Design the shaft of a direct-drive propeller motor that turns at 9,700 rpm while it lifts 60 N. Heights are from the motor's mounting face: two bearings of 6 mm bore sit at 3 to 8 and 20 to 25 mm with a loose sleeve between them, an aluminium rotor bell with a 6 mm bore is pressed on from 28.2 to 35 mm, and a propeller hub, reamed to 6 mm, fills 35 to 49 mm under an M6 flange nut 9.1 mm high. At the bottom, a 1.2 mm washer on an M3 × 8 screw has to clamp the bearings' inner rings and the sleeve. It works outdoors, and 2,000 are made a year.

Stainless 420 resists damp and can be hardened, so the seats stand up to bearings being slid on and off. The shaft is turned, hardened and ground between centres, which is why its top has a small centre hole. At the bottom the M3 hole takes the other centre. In a square mouth that centre would ride on the edge of the thread, so the mouth has a 60° countersink 4 mm wide, which is 0.9 mm deep down to the thread and leaves the screw 5.4 mm of grip.

An 8.5 mm collar from 25 to 28.2 mm gives the upper bearing and the bell a face each. The journal below is 5.99 mm, a sliding fit. It ends at 3.5 mm, half a millimetre inside the lower bearing, so the washer clamps the rings and not the shaft. Thrust leaves through the M3 screw: 60 N on 5 mm² is 12 MPa, plus tightening.

Above the collar, 6.025 mm presses into the bell and 5.95 mm centres the propeller. The M6 thread starts at 47 mm, 2 mm inside the hub, so the nut always reaches it.

The model, in FreeCAD:

```python
"""Shaft."""

import FreeCAD as App
import Part
from FreeCAD import Vector

BEARING_BORE = 6
BEARING_W = 5
JOURNAL = BEARING_BORE - 0.01
BEARING_Z = (3, 20)
BASE_TOP = BEARING_Z[1] + BEARING_W
BELL_CEILING = 28.2
PROP_SEAT = 35
SHAFT, SHAFT_PRESS, SHAFT_PLAY, COLLAR_D = 6, 0.025, 0.05, 8.5
SHAFT_END = BEARING_Z[0] + 0.5  # the washer clamps the inner rings even when both are 0.12 narrow
SHAFT_THREAD, SHAFT_TOP = 47, 62
SHAFT_TAP = 8
SHAFT_CENTRE = (1.7, 1.5)  # the grinder's centre hole
SHAFT_SEAT = (4, 0.866)  # 60° countersink for the grinder's other centre: width, and depth down to the M3 thread
LEAD_IN = 0.3


def turned(profile):
    """A solid of revolution about z through points (radius, z)."""
    points = [Vector(radius, 0, z) for radius, z in profile]
    face = Part.Face(Part.makePolygon(points + points[:1]))
    return face.revolve(Vector(0, 0, 0), Vector(0, 0, 1), 360)


r, journal, press, pilot, e = SHAFT / 2, JOURNAL / 2, (SHAFT + SHAFT_PRESS) / 2, (SHAFT - SHAFT_PLAY) / 2, LEAD_IN
drilled, (mouth, deep), (seat, sunk) = SHAFT_END + SHAFT_TAP + 2, SHAFT_CENTRE, SHAFT_SEAT
shaft = turned([(seat / 2, SHAFT_END), (journal - e, SHAFT_END), (journal, SHAFT_END + e), (journal, BASE_TOP), (COLLAR_D / 2, BASE_TOP), (COLLAR_D / 2, BELL_CEILING), (press, BELL_CEILING),
                (press, PROP_SEAT - 1), (pilot, PROP_SEAT - 0.5), (pilot, SHAFT_THREAD - 0.5), (r, SHAFT_THREAD), (r, SHAFT_TOP - 0.8), (r - 0.8, SHAFT_TOP), (mouth / 2, SHAFT_TOP), (0, SHAFT_TOP - deep),
                (0, drilled + 0.75), (2.5 / 2, drilled), (2.5 / 2, SHAFT_END + SHAFT_TAP), (3 / 2, SHAFT_END + SHAFT_TAP), (3 / 2, SHAFT_END + sunk)])  # M6 above, M3 below

result = shaft
Part.show(result)
```
